- Carries a standard servo at three joints of a desktop robot arm; one shape must serve all three.
- Datum: the servo's output axis, where it crosses the plane on which the ears sit.
- Servo: case 40.7 × 19.7 mm, reaching 27.5 mm behind the ear plane. Its four ear screws (M3, centred in the 4.5 mm ear holes by eyelets) lie on 48.5 × 10 mm, centred 10.5 mm from the axis along the case. It slides in sideways.
- Two joints have an idler bearing in line with the output. It seats on a face 32.5 mm behind the ear plane, on a stud whose nut needs a 4.2 mm hole.
- Mounting A, on the base: that same rear face, four M3 on a 14 mm circle centred 21 mm from the axis along the case.
- Mounting B, on a horn or bracket: a face parallel to the axis and 14.5 mm from it; the same circle, 21 mm along the case and 8.1 mm behind the ear plane. The head of the horn's own screw, 5.6 mm wide and 2.4 mm high, stands in the middle of the circle.
- Load: 1 N m tilting the output axis.
- 15,000 a year, indoors.

Two mounting faces at right angles and a pair of ear seats come from one plate with its ends bent up the same way: a wall behind the servo, and two tabs in front. The volume pays for a progressive die; the sheet is 5052-H32, anodised.

The tabs stand 41.5 mm apart, so the 40.7 mm case slides in between them. That leaves each tab 8.25 mm wide, or 5.05 mm beside a screw hole. The tilting load bends both there: 1,000 N mm / (10.1 × 2² / 6) = 149 MPa with 2 mm sheet, against a yield near 195 MPa. In 1.5 mm it would be 264 MPa.

The wall's inner face is 3 mm behind the case, enough for 2.4 mm screw heads. The wall carries the hole circle on both sides of the middle, one for mounting A and one around the idler's hole. The plate has the circle for mounting B, its mirror image and a third one. Two-millimetre reliefs part the tabs' bends from the flat tongue between them.

The part in CadQuery (millimetres):

```python
"""Servo holder. x runs along the case from its middle, y from the wall's outer face toward the output, z up from the underside.
The brief's datum lies at (10.5, 32.5, 14.5)."""

import cadquery as cq

M3_CLEAR = 3.2
SHAFT_OFF = 10.5  # output axis from the middle of the case
EAR_PITCH = (48.5, 10)
PATTERN_R, PATTERN_BORE = 7, 8
SHEET, BEND_R, CORNER_R = 2, 2, 2
HOLDER_L, HOLDER_W, HOLDER_H = 58, 37, 25.5
WALL_L, TONGUE_L, RELIEF = 40, 37.5, 2  # 41.5 between the tabs
WING_Y, TAB_Y = 7.5, 32.5  # from the wall's outer face
OUTER_ROW, INNER_ROW, WING_ROW = 24.4, 13.5, 18  # likewise; the outer row lies in the arm's middle plane
AXIS_Z = 14.5  # the servo's axis above the holder's underside
WING_HOLE = 4.2
TAB_HOLE = M3_CLEAR  # with the eyelets it puts the output within 0.2 of the idler's axis
CLINCH_HOLE = 4.2
PATTERN = [(PATTERN_R, 0), (0, PATTERN_R), (-PATTERN_R, 0), (0, -PATTERN_R)]


def nearest(edges, *spots):
    """The edges that lie nearest to the given points."""
    return edges.newObject([edges.edges(cq.selectors.NearestToPointSelector(spot)).val() for spot in spots])


def horn_holes(*centres):
    """The standard 25T horn pattern about each centre: a bore of 8 and four M3 holes on a circle of 14."""
    screws = [(x + dx, y + dy) for x, y in centres for dx, dy in PATTERN]
    return (
        cq.Workplane("XY")
        .pushPoints(centres)
        .circle(PATTERN_BORE / 2)
        .pushPoints(screws)
        .circle(M3_CLEAR / 2)
        .extrude(SHEET)
    )


def bent_sheet(bent, flat, length, height=HOLDER_H, t=SHEET, r=BEND_R):
    """A sheet of the given length along x, lying between y = bent and y = flat and bent up to the height at the former."""
    side = 1 if flat > bent else -1
    inner = bent + side * t
    start = bent + side * (r + t)
    return (
        cq.Workplane("YZ")
        .moveTo(bent, height)
        .lineTo(bent, r + t)
        .tangentArcPoint((start, 0), relative=False)
        .lineTo(flat, 0)
        .lineTo(flat, t)
        .lineTo(start, t)
        .tangentArcPoint((inner, r + t), relative=False)
        .lineTo(inner, height)
        .close()
        .extrude(length / 2, both=True)
    )


HOLDER_PATTERNS = [(-SHAFT_OFF, OUTER_ROW), (SHAFT_OFF, OUTER_ROW), (0, INNER_ROW)]
WALL_HOLES = [(side * SHAFT_OFF + x, AXIS_Z + z) for side in (-1, 1) for x, z in [(0, 0), *PATTERN]]
IDLER_SPOT = (SHAFT_OFF, AXIS_Z)
TAB_X = TONGUE_L / 2 + RELIEF  # the tabs' inner edges
RELIEF_Y = TAB_Y - SHEET - BEND_R  # the reliefs reach the start of the tabs' bend

# plate and wall
holder = bent_sheet(0, RELIEF_Y, WALL_L)
# wings and the tabs that carry the servo's ears
holder = holder.union(bent_sheet(TAB_Y, WING_Y, HOLDER_L))
front = cq.Workplane("XY", origin=(0, RELIEF_Y, 0))
holder = holder.cut(front.box(2 * TAB_X, HOLDER_W, HOLDER_H, centered=(True, False, False), combine=False))
holder = holder.union(front.box(TONGUE_L, HOLDER_W - RELIEF_Y, SHEET, centered=(True, False, False), combine=False))

holder = holder.edges("|Y and >Z").fillet(CORNER_R)
corners = [(k * x, y, SHEET / 2) for k in (-1, 1) for x, y in ((TONGUE_L / 2, HOLDER_W), (HOLDER_L / 2, WING_Y))]
holder = nearest(holder.edges("|Z"), *corners).fillet(CORNER_R)
holder = nearest(holder.edges("|Z"), *[(k * WALL_L / 2, WING_Y, SHEET / 2) for k in (-1, 1)]).fillet(SHEET / 2)

wing_holes = cq.Workplane("XY", origin=(0, WING_ROW, 0)).rarray(*EAR_PITCH, 2, 2).circle(WING_HOLE / 2).extrude(SHEET)
reliefs = (
    cq.Workplane("XY")
    .pushPoints([(k * (TONGUE_L + RELIEF) / 2, RELIEF_Y) for k in (-1, 1)])
    .circle(RELIEF / 2)
    .extrude(SHEET)
)
holder = holder.cut(horn_holes(*HOLDER_PATTERNS)).cut(wing_holes).cut(reliefs)

wall_holes = cq.Workplane("XZ").pushPoints(WALL_HOLES).circle(M3_CLEAR / 2).extrude(-HOLDER_W)
tab_holes = cq.Workplane("XZ", origin=(0, 0, AXIS_Z)).rarray(*EAR_PITCH, 2, 2).circle(TAB_HOLE / 2).extrude(-HOLDER_W)
clinch_hole = cq.Workplane("XZ").pushPoints([IDLER_SPOT]).circle(CLINCH_HOLE / 2).extrude(-HOLDER_W)
holder = holder.cut(wall_holes).cut(tab_holes).cut(clinch_hole)

result = holder
```
